Three of these clamp a motor together lengthwise, from its rear bell to threads in its front bell.

- From the head's seat to the first female thread: 91.5 mm, of which 62 mm is varnished steel sheet and 29.5 mm aluminium.
- Clearance holes 3.4 mm; female thread M3, 11.5 mm deep.
- Free room round the head: 7 mm diameter, but 5.6 mm at the one screw past which the encoder's reader is slid in later, and 3.2 mm high once a connector lies behind it; tightened from behind before that.
- By friction, the three together hold 1 N m between the stack and its seats, at 26.7 mm mean radius.
- The motor warms by up to 80 K, and the sheets may settle.
- Dry, indoors. Needed: 6,000 a year.

Friction at 0.15 needs only 1 / (0.15 × 0.0267) = 250 N from all three screws, so M3 is ample. What matters is keeping the clamp while the sheets settle. A long, slim steel shank does that by stretching.

At 6,000 a year I head the screw from 23MnB4 wire and roll its thread, then harden and blacken it. The shank stays at the wire size, 2.63 mm: a rolled thread needs a blank near its pitch diameter, which for M3 in class 6g is 2.58 to 2.655 mm, and from 2.7 mm wire, 0.07 mm thicker, it would come out too large for its hole. The shank's 5.4 mm² still exceeds the thread's 5.0, so it is not the weak place, and it passes the 3.4 mm holes freely.

The length is 100 mm under the head, which puts 8.5 mm into the thread and leaves 3 mm spare. Rolling 12 mm of thread means that it starts before the hole does. Aluminium outgrows steel by 29.5 × 11e-6 × 80 = 0.03 mm when warm, which the shank takes up. The head is 5.5 × 3 mm with a 2.5 mm hexagon socket. At the encoder's reader that leaves only 0.05 mm, and the shank can lie almost 0.4 mm off centre in its hole, so that screw is pressed outward while it is tightened.

The part in build123d (millimetres):

```python
"""Tie screw. Longer than ISO 4762 lists for M3: headed from wire, with a rolled thread at its tip."""

from build123d import *

EDGE = 0.3
TIE_L = 100
TIE_ROLLED = 12
TIE_WIRE = 2.63  # blank for a rolled M3 thread in class 6g
CAP_HEAD_D, CAP_HEAD_H, CAP_SOCKET, CAP_SOCKET_DEEP = 5.5, 3, 2.5, 1.65  # ISO 4762 M3


def chamfered(outline):
    """The (r, z) corners of a turned outline whose rows are (diameter, z) or (diameter, z, chamfer)."""
    corners = [Vector(row[0] / 2, row[1]) for row in outline]
    points = []
    for k, (corner, row) in enumerate(zip(corners, outline)):
        neighbours = (corners[k - 1], corners[(k + 1) % len(corners)])
        points += [corner + (n - corner).normalized() * row[2] for n in neighbours] if len(row) > 2 else [corner]
    return [(p.X, p.Y) for p in points]


def half_section(outline):
    with BuildSketch(Plane.XZ) as sketch:
        with BuildLine():
            Polyline(chamfered(outline), close=True)
        make_face()
    return sketch.sketch


CAP_HEAD = [(CAP_HEAD_D, 0), (CAP_HEAD_D, CAP_HEAD_H, EDGE), (0, CAP_HEAD_H)]


def socket(across_flats, top, depth):
    with BuildSketch(Plane.XY.offset(top)) as hexagon:
        RegularPolygon(across_flats / 2, 6, major_radius=False)
    extrude(hexagon.sketch, -depth, mode=Mode.SUBTRACT)


with BuildPart() as screw:
    revolve(half_section([(0, -TIE_L), (3, -TIE_L, EDGE), (3, TIE_ROLLED - TIE_L), (TIE_WIRE, TIE_ROLLED - TIE_L), (TIE_WIRE, 0), *CAP_HEAD]), Axis.Z)
    socket(CAP_SOCKET, CAP_HEAD_H, CAP_SOCKET_DEEP)

result = screw.part
```
